This piece opens a pair of tongs by pushing apart two channel-shaped arms, hinged on a common axis, that swing from 17.5 degrees each side of the middle to 1.7 degrees when shut. It may sit round an 11 mm hub on that axis, between a flange 2.05 mm and a cheek 10.1 mm from the hinge's mid-plane, and may press on the arms' floors, 10.1 mm from the axis, anywhere from 10 to 37 mm ahead. That cheek belongs to the inner arm and meets its floor in a corner of 2.1 mm inside radius. Open, it must beat the 100 N mm of an arm's weight; shut, it may ask at most 5 N of a hand 110 mm out. It lives in hot, wet, salty conditions, and we need 200,000 a year.

I use a torsion coil with two straight legs, wound from stainless spring wire and stress-relieved. It fits round the hub and pushes on both arms directly.

The limits are 100 N mm open and 5 x 110 = 550 N mm shut, with 32 degrees of winding between them. Wire of 1.7 mm on a 14 mm mean diameter, with 3.4 turns and about half a turn's worth of flex in the legs, gives 8 N mm per degree. Wound 16 degrees beyond the open position, it holds 130 N mm there and 380 N mm shut, or 3.5 N at the hand. With 2 mm wire the same start would end at about 610 N mm, over the limit.

Shut, the inside of the coil sees about 870 MPa. Its bore shrinks from 12.3 to 11.9 mm and stays clear of the hub.

The coil is 7.6 mm long in 8 mm of room, with a slight gap between turns. The 35 mm legs land within the free stretch of floor.

The model, in CadQuery:

```python
"""Spring, drawn as fitted with the arms open, already wound 16 degrees.

Wind it so that, free, its legs stand 16 degrees wider apart than here and its bore is 12.5 mm.
The origin is on the hinge axis, 2.98 mm from the hinge's mid-plane and level with the near leg;
z runs along the axis towards the far leg.
"""

from math import asin, atan2, degrees, hypot, sqrt
import cadquery as cq

SHEET = 0.9
SPREAD = 17.5  # each open arm, from the middle
WEB = 11  # pivot to the back of the web
SHANK_W = 22
CORNER_R = 3
FLAT = SHANK_W / 2 - CORNER_R
WIRE, COIL_R, COIL_PITCH, COILS, LEG = 1.7, 7, 1.75, 3, 35
COIL_END = 8.9  # from the middle to the far leg, which lies in the corner of the inner arm's channel
INSIDE = WEB - SHEET
CORNER_LEG = WEB - CORNER_R + sqrt((CORNER_R - SHEET - WIRE / 2) ** 2 - (COIL_END - FLAT) ** 2)
NEAR_SPREAD, FAR_SPREAD = (SPREAD + degrees(asin(z / hypot(LEG, COIL_R)) - atan2(COIL_R, LEG)) for z in (INSIDE - WIRE / 2, CORNER_LEG))
WRAP = 360 * COILS + 180 - NEAR_SPREAD - FAR_SPREAD
COIL_L = COIL_PITCH * WRAP / 360

helix = cq.Wire.makeHelix(COIL_PITCH, COIL_L, COIL_R)
coil = cq.Workplane("XZ").center(COIL_R, 0).circle(WIRE / 2).sweep(helix, isFrenet=True)

spring = coil
for end in coil.faces("%PLANE").vals():
    leg = cq.Solid.extrudeLinear(end, end.normalAt() * LEG)
    spring = spring.union(cq.Workplane(obj=leg))

result = spring
```
